The outer ring of a steriliser's lid holds the seal and meets the vessel's flange. Heights are above the flange's face, with the lid clamped.
- Flange: 340 mm bore with a 1 mm chamfer, 400 mm outside.
- Silicone seal: its foot spans 356 to 380 mm diameter, 9 mm high, widening to 381.6 at the back. It hangs 7 mm below this ring when free. Its bead, at 369 mm, needs the ring's face at height 4, and room behind to give way.
- Switch pin: 4 mm, at radius 195. It stands 9 mm high and must be pushed to 4.
- The lid goes off centre only by swinging level about a pivot, 236 mm from its centre and 430 mm from the switch pin.
- A lid more than 5 mm off centre must touch neither flange with its seal nor the switch pin.
- A 3 mm domed cover joins on top, with its edge at 348 mm diameter and its underside at 19.
- Steam at 0.24 MPa and 134 °C.
- Yearly need: 1,500.

Seal groove, centring and cover seat all have to run true to each other, so this is a ring turned in 304, which suits steam and welds to the cover.

A pilot below the face answers the off-centre rule. It is 336 mm across and reaches 14 mm below the ring's face. Its lower edge tapers in to 332 mm, so up to 5 mm off centre it slides into the chamfered bore. Beyond that it lands on the flange and holds the face 14 mm up, which leaves 7 mm under the seal and 5 mm above the switch pin. The pilot and the seal hang lower than the pin's top but never cross the pin: they sweep out to 404 and 426 mm from the pivot, and the pin's near side is at 428.

The groove is 12 mm wide and 9 mm deep, with its outer side undercut by 0.8 mm to hold the seal's foot. Behind the bead a channel, 9 mm wide and 3 mm deep, takes the squeezed rubber. That leaves 6 mm of metal above it in an 18 mm ring. The flat land outside the groove presses the switch pin, and a 3 mm step on top locates the cover.

The model, in build123d:

```python
"""Lid rim. z = 0 lies 20 mm below the flange's face, with the lid clamped."""

from build123d import *

BORE = 340
PLATE = 3
FLANGE_D = 400
RIM_LOW, RIM_HIGH, RIM_BORE, DOME_D = 24, 42, 328, 348
PILOT_D, PILOT_LOW, PILOT_LEAD = BORE - 4, 10, (2, 4)
GROOVE_IN = 178
GROOVE_OUT = 190
GROOVE_H = 9
DOVETAIL = 0.8
BEAD_R = 184.5
CHANNEL_W = 9
CHANNEL_H = 3
GROOVE = [(GROOVE_IN, RIM_LOW), (GROOVE_IN, RIM_LOW + GROOVE_H), (GROOVE_OUT + DOVETAIL, RIM_LOW + GROOVE_H), (GROOVE_OUT, RIM_LOW)]
PILOT = [(PILOT_D / 2 - PILOT_LEAD[0], PILOT_LOW), (PILOT_D / 2, PILOT_LOW + PILOT_LEAD[1]), (PILOT_D / 2, RIM_LOW)]
CHANNEL = [(BEAD_R + s * CHANNEL_W / 2, RIM_LOW + GROOVE_H + h) for s, h in ((-1, 0), (-1, CHANNEL_H), (1, CHANNEL_H), (1, 0))]  # room for the squeezed gasket
GASKET_SEAT = [*GROOVE[:2], *CHANNEL, *GROOVE[2:]]
RIM = [(RIM_BORE / 2, PILOT_LOW), *PILOT, *GASKET_SEAT, (FLANGE_D / 2, RIM_LOW),
       (FLANGE_D / 2, RIM_HIGH - 2), (FLANGE_D / 2 - 2, RIM_HIGH), (DOME_D / 2, RIM_HIGH),
       (DOME_D / 2, RIM_HIGH - PLATE), (RIM_BORE / 2, RIM_HIGH - PLATE)]
points = RIM

with BuildPart() as part:
    with BuildSketch(Plane.XZ):
        Polygon(*points, align=None)
    revolve(axis=Axis.Z)

result = part.part
```
